All cables of a mains instrument enter through this part, which closes a case 206.8 mm wide between a floor at z 1.2 and a lid whose underside is at z 80.8 (mm, x from the centre line seen from the front, z from the case's underside). It mounts on M3 threads at x ±96, z 12 and 70, and holds, at z 55, flatted sockets of 9.5, 16 and 20 mm thread at x -75, -45 and -12, an M4 earth stud at x 18 and a 28 x 32 mains inlet at x 60 with M3 screws 40 apart; a second earth stud is at x 18, z 69. Board connectors pass through at z 15.9 (47.7 x 8.6 at x -1 and 62, 17.2 x 8.6 at x -42) and a D-sub at x -70, z 17.9, with screws 25 apart; the plug pushes with 100 N, the lid's rear edge may need support under a 100 N hand, and 2,000 are needed yearly.

With this many openings of different shapes, laser cutting avoids special punches. The sheet is 1.5 mm DC01, because the cut-outs take away much of the panel and the mains plug pushes on what is left.

Lips 10 mm deep and 200 mm long are bent inward along the top and bottom. They stiffen the panel against the plug, and the top one stops 0.4 mm below the lid, so it props the lid's rear edge when someone leans there.

The three round holes are 0.2 mm over the sockets' threads and have a flat, which keeps a socket from turning while its nut is tightened. The three rectangular board connectors get 0.5 mm all round, since they are placed by the board and not by the panel. The inlet's screws go into clinched nuts, in 4.2 mm holes. The panel is powder coated with its earth points masked. Its deflection under the plug is to be tested.

The part in build123d (millimetres):

```python
"""Rear panel, lying on its outer face with the lips up: x is as in the brief, y is the brief's z plus 3, and z points into the case."""

from build123d import *

PLATE_H = 88
MID = PLATE_H / 2
BODY_W = 210
BODY_H = 82
SHEET = 1.2
REAR_T = 1.5
BEND_R = 1.2
REAR_LIP = (200, 10)
RELIEF = (2, 3.5)
CASE_PLAY = 0.4  # room for two coats of powder and the brake's scatter
BOTTOM, TOP = MID - BODY_H / 2, MID + BODY_H / 2
FLOOR = BOTTOM + SHEET
WALL_X = BODY_W / 2 - SHEET - CASE_PLAY
FIX_PITCH = (192, 58)
CLEAR, CLINCH = {3: 3.6, 4: 4.8}, 4.2  # holes for screws (ISO 273 coarse, as they lie across bends) and for clinch parts
REAR_H, REAR_Z = TOP - SHEET - FLOOR - 2 * CASE_PLAY, (TOP - SHEET + FLOOR) / 2
SOCKET_Z = 58
INLET_X = 60
INLET = (28, 32, 40)
INLET_PITCH = 40
SOCKETS = {"Collector": (-75, 9.5, 0.794), "Pirani": (-45, 16, 1), "Ion": (-12, 20, 1)}  # x, thread, pitch
SOCKET_FLAT = 0.85
REAR_EARTH_X, BOND_Z = 18, 72  # the user's earth stud, and above it the one that bonds the panel
SERIAL_X = -70
SERIAL_PITCH = 25
SERIAL_H = 12.5
SERIAL_HOLE = (19, 11)
POLE = 5.08
HEADER_H = 8.6
HEADERS = {"Remote": (-42, 3, ()), "Relay": (62, 9, (1, 4, 7)), "Second relay": (-1, 9, (3, 6, 9))}  # x, poles, coded poles
PCB_T = 1.6
POST = 10
PCB_TOP = BOTTOM + POST + PCB_T
ON = (Align.CENTER, Align.CENTER, Align.MIN)


def corners(pitch, centre=(0, 0)):
    return [(centre[0] + i * pitch[0] / 2, centre[1] + j * pitch[1] / 2) for j in (-1, 1) for i in (-1, 1)]


FIXINGS = corners(FIX_PITCH, (0, MID))
INLET_SCREWS = [(INLET_X + i * INLET_PITCH / 2, SOCKET_Z) for i in (-1, 1)]
SERIAL_Z = PCB_TOP + SERIAL_H / 2
JACK_SCREWS = [(SERIAL_X + i * SERIAL_PITCH / 2, SERIAL_Z) for i in (-1, 1)]


def channel(width, height, t, r=BEND_R):
    """Section of a sheet bent to a U, standing on its web."""
    with BuildSketch() as section:
        RectangleRounded(width, 2 * height, r + t, align=ON[1:])
        offset(amount=-t, mode=Mode.SUBTRACT)
        Rectangle(width, height, align=ON[1:], mode=Mode.INTERSECT)
    return section.sketch


def flatted(d):
    """A round with one flat, which keeps a socket from turning."""
    with BuildSketch() as section:
        Circle(d / 2)
        with Locations((0, d - SOCKET_FLAT)):
            Rectangle(d, d, mode=Mode.SUBTRACT)
    return section.sketch


def rear_openings():
    with BuildSketch() as openings:
        for places, d in ((FIXINGS + JACK_SCREWS, CLEAR[3]), (INLET_SCREWS, CLINCH), ([(REAR_EARTH_X, z) for z in (SOCKET_Z, BOND_Z)], 4)):
            with Locations(places):
                Circle(d / 2)
        for x, d, _ in SOCKETS.values():
            with Locations((x, SOCKET_Z)):
                add(flatted(d + 0.2))
        with Locations((INLET_X, SOCKET_Z)):
            RectangleRounded(INLET[0] + 0.4, INLET[1] + 0.4, 2)
        with Locations((SERIAL_X, SERIAL_Z)):
            RectangleRounded(*SERIAL_HOLE, 3)
        for x, poles, _ in HEADERS.values():
            with Locations((x, PCB_TOP + HEADER_H / 2)):
                RectangleRounded(poles * POLE + 3, HEADER_H + 1, 0.6)
    return openings.sketch


with BuildPart() as panel:
    with BuildSketch(), Locations((0, REAR_Z)):
        RectangleRounded(2 * WALL_X, REAR_H - 2 * RELIEF[1], REAR_T)
    extrude(amount=REAR_T)
    with BuildSketch(Plane.YZ), Locations((REAR_Z, 0)):  # the lips run on past the screws
        add(channel(REAR_H, REAR_LIP[1], REAR_T))
    extrude(amount=REAR_LIP[0] / 2, both=True)
    extrude(rear_openings(), REAR_T, mode=Mode.SUBTRACT)

result = panel.part
```
